On top of the patrol robot sits a flashing bar, red on one half and blue on the other. Your part is the blue cover, on the left as you face the robot. People must see it from the front, the back, the side and above.

The bar stands on a tray of 232 × 72 mm with 18 mm corners; take the centre of its top face as datum. A lamp board of 190 × 40 mm lies with its face 11.6 mm up. A 10 mm wide band across the middle separates the colours. At the back the tray has a lip that leans forward 8.4 degrees, with M3 threads 25 and 80 mm from the middle, 9 mm up, where its outer face is 32.5 mm behind the middle. The robot may stand 1000 mm high, which leaves 40.5 mm above the datum. Expect knocks when the robot goes into a van, and frequent wiping. 120 a year.

Knocks rule out brittle acrylic, so the lens is tinted polycarbonate. At 120 a year a 2 mm sheet formed over a simple tool costs far less than a mould. The tool makes the whole bar's dome, and this lens is the half that ends 5.1 mm from the middle, just clear of the band.

The dome follows the tray's outline at its foot and is 40.5 mm high, well above the lamps. It narrows to 207 × 60 mm at the top. That gives the front and back walls the lip's 8.4 degrees, so the lens lies flat on the lip, and it lets the sheet come off the tool. The top edge is rounded to 7 mm for wiping.

Two 3.4 mm holes at the back take M3 screws into the lip, so the front stays clear. The lower edge is drawn 0.1 mm above the tray. The holes leave the screws 0.2 mm each way, so the lens may settle on the tray before it is tightened, and the screws still go in.

The part in FreeCAD (millimetres):

```python
"""Blue lens."""

import FreeCAD as App
import Part
from FreeCAD import Vector
from math import hypot

HEIGHT = 1000
WALL = 3  # all formed ABS covers
CLEAR = {3: 3.4, 4: 4.5, 5: 5.5, 6: 6.6, 8: 9, 12: 13}
DECK_T = 4
BEAM_Z = 471
UPPER_Z = BEAM_Z + WALL
UPPER_TOP = UPPER_Z + DECK_T
UPRIGHT_L = 439
CROWN_Z, CROWN_T = UPPER_TOP + UPRIGHT_L, 4
BAR_LOW = (232, 72)
BAR_HIGH = (207, 60)
BAR_R = 18
BAR_EDGE = 7
LENS_T = 2
BAND_W = 10
LEG_L = 35
BRACKET_T = 1.5
BAR_TRAY_T = 2
BRACKET_Z = CROWN_Z + CROWN_T + LEG_L
BAR_Z = BRACKET_Z + BRACKET_T + BAR_TRAY_T
BAR_LEAN = (BAR_LOW[1] - BAR_HIGH[1]) / 2 / (HEIGHT - BAR_Z)
LENS_PLAY = 0.1
LENS_SCREWS = (25, 80)
LENS_SCREW_Z = 9
BAR_BACK = App.Placement(
    Vector(0, BAR_LOW[1] / 2 - LENS_SCREW_Z * BAR_LEAN, LENS_SCREW_Z),
    App.Rotation(Vector(0, 0, 1), Vector(0, 1, BAR_LEAN)),
)
LENS_HOLES = [(side * x, 0) for side in (1, -1) for x in LENS_SCREWS]


def holes(points, d, plane, depth):
    """Plain holes to cut from a part: to a depth on both sides of the plane."""
    axis = plane.Rotation.multVec(Vector(0, 0, 1))
    return [Part.makeCylinder(d / 2, 2 * depth, plane.multVec(Vector(x, y, -depth)), axis) for x, y in points]


def rounded(z, half_w, half_d, r):
    x, y = half_w - r, half_d - r
    corners = [(x, y, 0), (-x, y, 90), (-x, -y, 180), (x, -y, 270)]
    arcs = [Part.makeCircle(r, Vector(cx, cy, z), Vector(0, 0, 1), a, a + 90) for cx, cy, a in corners]
    edges = []
    for arc, following in zip(arcs, arcs[1:] + arcs[:1]):
        start = arc.valueAt(arc.LastParameter)
        end = following.valueAt(following.FirstParameter)
        edges += [arc, Part.LineSegment(start, end).toShape()]
    return Part.Wire(edges)


def bar_body(wall=0, past=0):
    height = HEIGHT - BAR_Z
    leans = [(a - b) / 2 / height for a, b in zip(BAR_LOW, BAR_HIGH)]
    rows = [
        rounded(z, *[size / 2 - z * lean - wall * hypot(1, lean) for size, lean in zip(BAR_LOW, leans)], BAR_R - wall)
        for z in (-past, height - wall)
    ]
    body = Part.makeLoft(rows, True, True)
    top = [e for e in body.Edges if e.CenterOfMass.z > height - wall - 0.01]
    return body.makeFillet(BAR_EDGE - wall, top)


x0 = -BAR_LOW[0]
x1 = -BAND_W / 2 - LENS_PLAY
foot = LENS_PLAY

outer, inner = bar_body(), bar_body(LENS_T, 2)
p = outer.cut(inner)
p = p.common(Part.makeBox(x1 - x0, 100, 60, Vector(x0, -50, foot)))
p = p.cut(holes(LENS_HOLES, CLEAR[3], BAR_BACK, 2 * LENS_T))

result = p
Part.show(result)
```
